A press frame, 680 mm long and 530 mm deep, has one of these along its front and one along its rear at the bottom, 240 a year. Each joins two 35 mm square pillars in the frame's corners, held by M10 screws on their axes, and holds the ends of two cross bars, 40 mm wide and 25 mm thick, which stop 228 mm from the frame's middle line. The bars are set along the frame to suit the job, with an M10 screw from above, 214 mm from that line. They stand 59 to 329 mm apart about a point 155 mm left of the frame's middle; for wide jobs the right one goes out to 160 mm right of it. Each bar end pushes up with 6.1 kN.

The push should land on solid metal, not on the setting screws. So a 65 x 35 mm flat bar is rebated 30 x 25 mm on the mill. That leaves a 10 mm ledge over the bar ends, and a 35 mm square back under the pillars.

Three 11 mm slots in the ledge let the bars slide. The webs between them lie 172 mm from the middle, where no bar needs its screw. The slots are symmetrical, so one piece, turned round, serves front and rear.

Bending is worst with the bars 59 mm apart: 3181 N at the far pillar x 448 mm = 1.43 kN m, or 179 MPa at the slotted section. Mild steel would leave a factor of 1.3, with the ledge's own bending still to come, so the bar is 42CrMo4, bought quenched and tempered. The rim inside the slots is only 8.5 mm wide and carries little. The bars bear mainly between slot and back.

CAD program (build123d, mm):

```python
"""Sill."""

from functools import cache
from build123d import *

CLEAR = {4: 4.5, 5: 5.5, 6: 6.6, 8: 9, 10: 11, 12: 13.5, 16: 17.5}
SUNK = 2.24  # ISO 10642 head, in diameters
HIGH = (Align.CENTER, Align.CENTER, Align.MAX)
DOWN = Rot(180, 0, 0)
BOTH = (-1, 1)  # front and rear, or left and right
HEAD = (680, 530)
PILLAR = 35
PILLARS = [(size - PILLAR) / 2 for size in HEAD]
SILL = (65, 35)
SILL_LEDGE_T = 10
SILL_SLOT_Y = 214
SILL_SLOTS = [((a, SILL_SLOT_Y), (b, SILL_SLOT_Y)) for a, b in ((-322, -182), (-162, 162), (182, 322))]
STRIP_SLOT = 11


def on(way, points):
    """Places at the points, whose z axes look the given way."""
    return [Pos(*p) * way for p in points]


def drill(d, places, depth):
    with Locations(*places):
        Hole(d / 2, depth)


def sink(m, places, depth):
    """Countersunk clearance holes."""
    drill(CLEAR[m], places, depth)
    with Locations(*places):
        Cone(CLEAR[m] / 2, SUNK * m / 2, (SUNK * m - CLEAR[m]) / 2, align=HIGH, mode=Mode.SUBTRACT)


def prism(points, amount, plane=Plane.XY, mode=Mode.ADD, both=False):
    with BuildSketch(plane) as outline:
        Polygon(*points, align=None)
    extrude(outline.sketch, amount, dir=plane.z_dir, both=both, mode=mode)


def slots(length, width, places, depth):
    """Round-ended slots along each place's x axis."""
    with BuildSketch(*[Plane(p) for p in places]) as outline:
        SlotOverall(length, width)
    for face in outline.sketch.faces():
        extrude(face, depth, both=True, mode=Mode.SUBTRACT)


@cache
def make_sill():
    """The pressing frame's bottom bar; the ram's force presses the strip bars up against its ledge, whose slots set them to the blank's width"""
    outer, under = HEAD[1] / 2, SILL[1] - SILL_LEDGE_T
    inner, step = outer - SILL[0], outer - PILLAR
    with BuildPart() as part:
        prism([(inner, under), (step, under), (step, 0), (outer, 0), (outer, SILL[1]), (inner, SILL[1])], HEAD[0] / 2, Plane.YZ, both=True)
        for (a, y), (b, _) in SILL_SLOTS:
            slots(b - a + STRIP_SLOT, STRIP_SLOT, [Pos((a + b) / 2, y, SILL[1])], SILL[1])
        sink(10, on(DOWN, [(s * PILLARS[0], PILLARS[1], 0) for s in BOTH]), SILL[1])
    return part.part


result = make_sill()
```
